- Outer upright of a wire-mesh panel under the raised house of a rabbit hutch. One piece must serve the front and the rear panel.
- Datum: its foot and its outer edge.
- Two rails, 35 x 20 mm, meet it with their centres 17.5 and 354.5 mm up and their shoulders 35 mm in. Their tenons are 35 wide, 7.8 thick and 15 mm long, centred in the thickness, with a screw hole along each rail's axis.
- A side wall's post, 20 mm thick, stands behind it, flush with the outer edge. It has pilot holes 60 and 312 mm up, 10 mm in. The screws here and in the rails are 3.5 mm countersunk wood screws.
- The upper panel stands on it at 372 mm.
- Mesh staples with 12 mm legs enter its inner face.
- An animal may push the mesh with 80 N; half reaches this upright.
- Outdoors, in rain. 12,000 a year.

The stile is a 35 x 20 mm cedar stick, crosscut to 372 mm, routed, drilled and dipped. At 20 mm thick it is flush with the rails and hides the 12 mm staples. Between its face screws, 40 N gives 40 x 252 / 4 / 2,333 mm³ = 1.1 MPa.

The mortises are 8 mm wide and 16 mm deep, which leaves 0.2 mm and 1 mm for glue. The cutter's round ends lie beyond the 35 mm tenon, so the tenon can stay square; at the stile's ends the slots run out.

Behind each mortise 19 mm of wood remains for a 4 mm hole with a countersunk seat, through which a screw pulls the rail home. Two more such holes in the face meet the side post's pilots. All holes and mortises are symmetrical about mid-length, so the stile turns end for end to serve front or rear.

The model, in CadQuery:

```python
"""Lower stile. x runs up from its foot; its outer edge is at y = -W / 2, and its outer face at z = T / 2."""

import cadquery as cq

LOW_H = 372
W, T = 35, 20
SLOT, MORTISE = 8, 16  # width and depth
TENON = MORTISE - 1
LOW_RAILS = (W / 2, LOW_H - W / 2)
SCREW_D, CLEARANCE, SUNK = 3.5, 0.5, 0.5
LOW_SCREWS = (60, LOW_H - 60)
INSET = (W - T) / 2  # from the stile's middle to the middle of the side wall's post behind it


def screw_holes(body, plane, points, depth, d=SCREW_D):
    """Clearance and 90 degree seat for a countersunk wood screw."""
    return (
        body.copyWorkplane(plane)
        .pushPoints(points)
        .cskHole(d + CLEARANCE, 2 * (d + SUNK), 90, depth)
    )


stile = cq.Workplane("XY").box(LOW_H, W, T, centered=(False, True, True))

# screwed mortises
stile = (
    stile.copyWorkplane(cq.Workplane("XZ", origin=(0, W / 2, 0)))
    .pushPoints([(x, 0) for x in LOW_RAILS])
    .slot2D(W + SLOT, SLOT)
    .cutBlind(MORTISE)
)
stile = screw_holes(
    stile,
    cq.Workplane("XZ", origin=(0, -W / 2, 0)),
    [(x, 0) for x in LOW_RAILS],
    W - TENON,
)

# corner holes
stile = screw_holes(
    stile,
    cq.Workplane("XY", origin=(0, 0, T / 2)),
    [(x, -INSET) for x in LOW_SCREWS],
    T,
)

result = stile
```
